Inside the removable foam nose of a survey airplane, a camera looks straight down through the belly, and this part carries it. Distances are forward from the nose's rear joint face: the camera, 28 x 28 mm with a 14 mm lens, is centred at 97 mm, and a video transmitter of 32 x 24 mm hangs underneath at 119 mm. The battery reaches forward to 76 mm, is 66 mm wide and passes through a door 82 mm wide; the transmitter's thin lead must pass just ahead of it. Support is available in side pockets of the foam from 125 to 145 mm, 88 mm across, and in the nose's rear frame, 104 mm across, whose bosses bear up to 11 mm. Two screws in that frame, 93 mm apart, keep the part in by 9 mm washers that lap its rear edge. Allow for 0.3 kg of equipment at 4 g, 12 N. It must slide out rearwards for service; 3,000 are made yearly.

The battery occupies the middle of the space, so the part becomes a fork: a platform in front and two arms running back beside the battery to the frame. A flat outline like that is quickest laser-cut, from 3 mm plywood.

It tapers from 103 mm wide at the rear to 80 mm at the front, so it slides in from behind until its front corners lie in the foam. The fork is 82 mm wide, as wide as the door, and ends 6 mm ahead of the battery to pass the lead.

The arms are narrowest at their roots, about 6 mm. The foam grips the front from about 129 mm on, so the frame, which bears at 11 mm, takes 12 x 32 / 118 = 3.3 N. At the roots, 71 mm away, that bends the arms to about 12 MPa.

A 16 mm hole clears the lens. All corners have a 2.5 mm radius.

The model, in build123d:

```python
"""Camera plate. For 0.3 kg. Its front lies in the foam, and two arms pass beside the battery into the slots of the nose frame.

x runs to the left, y aft with the nose's rear joint face at y = -95, and z up from the plate's underside.
"""

from build123d import *

GLUE = 0.1
PLY = 3
NOSE_Y = -95
DOOR = (82, 26, 118)  # the battery's door: width, and heights of its bottom and top above the airplane's belly
CAMERA_Y = -192
CAMERA_PLATE = [(40, -240), (44, -205), (51.5, -140)]  # its left edge
FORK_GAP = 6  # between that plate and the battery's front, for the transmitter's lead
BATTERY_SIZE = (66, 170, 58)
BATTERY_Y = -86
BATTERY_FRONT = BATTERY_Y - BATTERY_SIZE[1] / 2

rear, fork = NOSE_Y - GLUE, BATTERY_FRONT - FORK_GAP
side = [*CAMERA_PLATE, (CAMERA_PLATE[-1][0], rear), (DOOR[0] / 2, rear), (DOOR[0] / 2, fork)]
with BuildPart() as plate:
    with BuildSketch() as outline:
        Polygon(*side, *[(-x, y) for x, y in side[::-1]], align=None)
        fillet(outline.vertices(), 2.5)
        with Locations((0, CAMERA_Y)):
            Circle(8, mode=Mode.SUBTRACT)
    extrude(amount=PLY)

result = plate.part
```
